The right shank of a walking robot needs a cover on the side that faces the other leg. Measure from the knee axis: x from the shank's middle plane toward the other leg, y back, z up. The metal frame has M3 threads in its face at x 13, at y -14, z -193 and at y -1, z -310. Round y -15, z -129 it swells to a drum 69 mm across that reaches x 34.5. On that drum a 32 mm crank swings behind its axis, outside x 35, and drives a rod down to the heel. A second cover meets this one at x 0, and a separate knee cover closes the top. A pad's 9.4 mm posts pass forward through the skin at x 0, z -85 and -106. The foot, hinged at z -365, tilts up by 45°. Knocks and splashes are the only loads; 50 a year.

The cover has to wrap a thick drum and a thin ankle in one skin, and stay out of the way of a moving crank. I print it in PA12, 2 mm thick, and paint it. Printing gives the changing section without a tool, which suits 50 a year.

The half width falls from about 44 mm near the drum to 21 at the ankle. Behind the drum, from z -85 to -210, the side is left open for the crank and the top of the rod; below that the rod runs outside the skin.

Two posts, 9.4 mm thick, reach in to the frame's threads. Their wells sink the screw heads and leave 2 mm floors to clamp. The side's opening slants past the upper post, 5.0 mm from its axis, which clears the post by 0.3 mm. If the slant ended 4 mm further forward, it would shave 0.8 mm off that post outside x 23, and leave only 0.7 mm of wall beside its well instead of 1.5. The lower edge rises toward the front, so that the foot can tilt up. The seam at the middle plane is set back by 0.2 mm, which leaves a 0.4 mm line between the two covers, and is notched for the pad's posts.

The part in FreeCAD (millimetres):

```python
"""Right inner shank shell."""

import math
import FreeCAD as App
import Part
from FreeCAD import Vector

X = Vector(1, 0, 0)
Y = Vector(0, 1, 0)
FAR = 2000


def sin(degrees):
    return math.sin(math.radians(degrees))


def cos(degrees):
    return math.cos(math.radians(degrees))


SHANK = 365
WALL = 2
SEAM = 0.4
SHANK_ROWS = [(-354, 21, -19, 19, 4), (-325, 21, -22, 21, 3.6), (-275, 21, -31, 23, 3), (-225, 23, -42, 23, 3), (-185, 31, -50, 23, 3), (-152, 43, -55, 23, 4.5),
              (-110, 44, -56, 23, 5), (-60, 44, -56, 22, 5), (-30, 42, -52, 16, 4.5)]


def spline(points, start, end):
    """A cubic curve through points at parameters 0, 1, 2..., with the given end derivatives."""
    last = len(points) - 1
    poles = [points[0], points[0] + start * (1 / 3), *points[1:-1], points[-1] - end * (1 / 3), points[-1]]
    # the inner poles settle until the curve passes through every point
    for _ in range(50):
        for k in range(1, last):
            a = 1 / 4 if k == 1 else 1 / 6
            b = 1 / 4 if k == last - 1 else 1 / 6
            poles[k + 1] = (points[k] - poles[k] * a - poles[k + 2] * b) * (1 / (1 - a - b))
    curve = Part.BSplineCurve()
    curve.buildFromPolesMultsKnots(poles, [4] + [1] * (last - 1) + [4], [float(k) for k in range(last + 1)], False, 3)
    return curve.toShape()


def section(z, half, front, back, n):
    """A full oval at height z, as a front and a back curve."""
    mid, edges = (front + back) / 2, []
    for deep in (back - mid, front - mid):
        turns = [k * 180 / 400 for k in range(401)]
        fine = [Vector(half * math.copysign(abs(cos(t)) ** (2 / n), cos(t)), mid + deep * (abs(sin(t)) ** (2 / n) if 0 < t < 180 else 0), z) for t in turns]
        run = [0]
        for a, b in zip(fine, fine[1:]):
            run.append(run[-1] + (b - a).Length)
        points, i = [fine[0]], 0
        for k in range(1, 12):
            s = run[-1] * k / 12
            while run[i + 1] <= s:
                i += 1
            points.append(fine[i] + (fine[i + 1] - fine[i]) * ((s - run[i]) / (run[i + 1] - run[i])))
        points.append(fine[-1])
        way = Vector(0, math.copysign(run[-1] / 12, deep), 0)
        edges.append(spline(points, way, way * -1))
    return Part.Wire(edges)


def even(rows, count=20):
    """Rows at even steps, on curves that pass through the given ones and never overshoot them."""
    steps = [math.hypot(b[0] - a[0], max(abs(v - u) for u, v in zip(a[1:4], b[1:4]))) for a, b in zip(rows, rows[1:])]
    rates = [[(v - u) / h for u, v in zip(a, b)] for a, b, h in zip(rows, rows[1:], steps)]
    slopes = [rates[0], *([2 * p * q / (p + q) if p * q > 0 else 0 for p, q in zip(a, b)] for a, b in zip(rates, rates[1:])), rates[-1]]
    out = []
    for i in range(count):
        s, k = i * sum(steps) / (count - 1), 0
        while k < len(steps) - 1 and s > steps[k]:
            s, k = s - steps[k], k + 1
        t, h = s / steps[k], steps[k]
        out.append([(1 + 2 * t) * (1 - t) ** 2 * a + t * (1 - t) ** 2 * h * p + t * t * (3 - 2 * t) * b + t * t * (t - 1) * h * q
                    for a, b, p, q in zip(rows[k], rows[k + 1], slopes[k], slopes[k + 1])])
    return out


def loft(rows):
    return Part.makeLoft([section(*row) for row in rows], True, False, False, 8)


def skin(rows):
    return loft(even(rows))


def room(rows, wall=WALL):
    """The hollow inside skin(rows). It runs out past each end."""
    rows, inner = even(rows), []
    for k, row in enumerate(rows):
        a, b = rows[max(k - 1, 0)], rows[min(k + 1, len(rows) - 1)]
        leans = [math.atan2(way * (b[i] - a[i]), b[0] - a[0]) for i, way in ((1, 1), (2, -1), (3, 1))]
        rise = wall * math.sin(max(leans, key=abs))
        half, front, back = ((wall - rise * math.sin(lean)) / math.cos(lean) for lean in leans)
        inner.append([row[0] + rise, row[1] - half, row[2] + front, row[3] - back, row[4]])
    inner[0][0] = rows[0][0] - 0.2
    inner[-1][0] = rows[-1][0] + 0.2
    return loft(inner)


def prism(start, end, *corners):
    """A polygon through corners (y, z), or (y, z, radius) where it is rounded, extruded along X."""
    spots = [Vector(start, corner[0], corner[1]) for corner in corners]
    bends = []
    for k, corner in enumerate(corners):
        p = spots[k]
        if len(corner) < 3:
            bends.append([p])
            continue
        radius = corner[2]
        u = (spots[k - 1] - p).normalize()
        v = (spots[(k + 1) % len(spots)] - p).normalize()
        angle = u.getAngle(v) / 2
        reach = radius / math.tan(angle)
        middle = (u + v).normalize() * (radius / math.sin(angle) - radius)
        bends.append([p + u * reach, p + middle, p + v * reach])
    edges = []
    for k, bend in enumerate(bends):
        if len(bend) == 3:
            edges.append(Part.Arc(*bend).toShape())
        edges.append(Part.LineSegment(bend[-1], bends[(k + 1) % len(bends)][0]).toShape())
    return Part.Face(Part.Wire(edges)).extrude(X * (end - start))


CLEAR = {2: 2.4, 2.5: 2.9, 3: 3.4, 4: 4.5, 5: 5.5, 6: 6.6}
POST_D, POST_WELL, POST_FLOOR, POST_REACH = 9.4, 6.4, 2, 110  # M3 screw posts of the shells

BEAM_HALF = 13
SHANK_POSTS = [Vector(BEAM_HALF, y, z - 5) for y, z in ((-14, -188), (-1, -305))]
PAD_POSTS = [Vector(0, -50, z) for z in (-85, -106)]
KNEE_COVER = [(-70, 0), (-56, -40), (-26, -112, 22), (40, -84), (40, 0)]


def shank_skin():
    """Open behind, where a crank and its rod swing."""
    cavity = room(SHANK_ROWS)
    for post in SHANK_POSTS:
        cavity = cavity.cut(Part.makeCylinder(POST_D / 2, POST_REACH, post, X))
    shell = skin(SHANK_ROWS).cut(cavity)
    for post in SHANK_POSTS:
        shell = shell.cut(Part.makeCylinder(CLEAR[3] / 2, POST_FLOOR + 2, post - X, X))
        shell = shell.cut(Part.makeCylinder(POST_WELL / 2, POST_REACH - POST_FLOOR, post + X * POST_FLOOR, X))
    shell = shell.cut(prism(23, FAR, (-13, -85, 8), (-18, -180, 8), (6, -210), (40, -210), (40, -85)))  # its slant clears the upper post by 0.3
    shell = shell.cut(prism(-FAR, FAR, (0, 8 - SHANK), (-40, 40 - SHANK), (-40, -SHANK), (40, -SHANK), (40, 18 - SHANK)))
    shell = shell.cut(Part.makeBox(2 * FAR, FAR - 8, 134, Vector(-FAR, 8, -134)))
    for post in PAD_POSTS:
        shell = shell.cut(Part.makeCylinder((POST_D + 1) / 2, 22, post + Y * 2, Y * -1))
    return shell


def make_shank_shell():
    # what lies on one side of the seam
    side = Part.makeBox(FAR, 2 * FAR, 2 * FAR, Vector(SEAM / 2, -FAR, -FAR))
    shell = shank_skin().common(side)
    return shell.cut(prism(-FAR, FAR, *KNEE_COVER)).removeSplitter()


result = make_shank_shell()
Part.show(result)
```
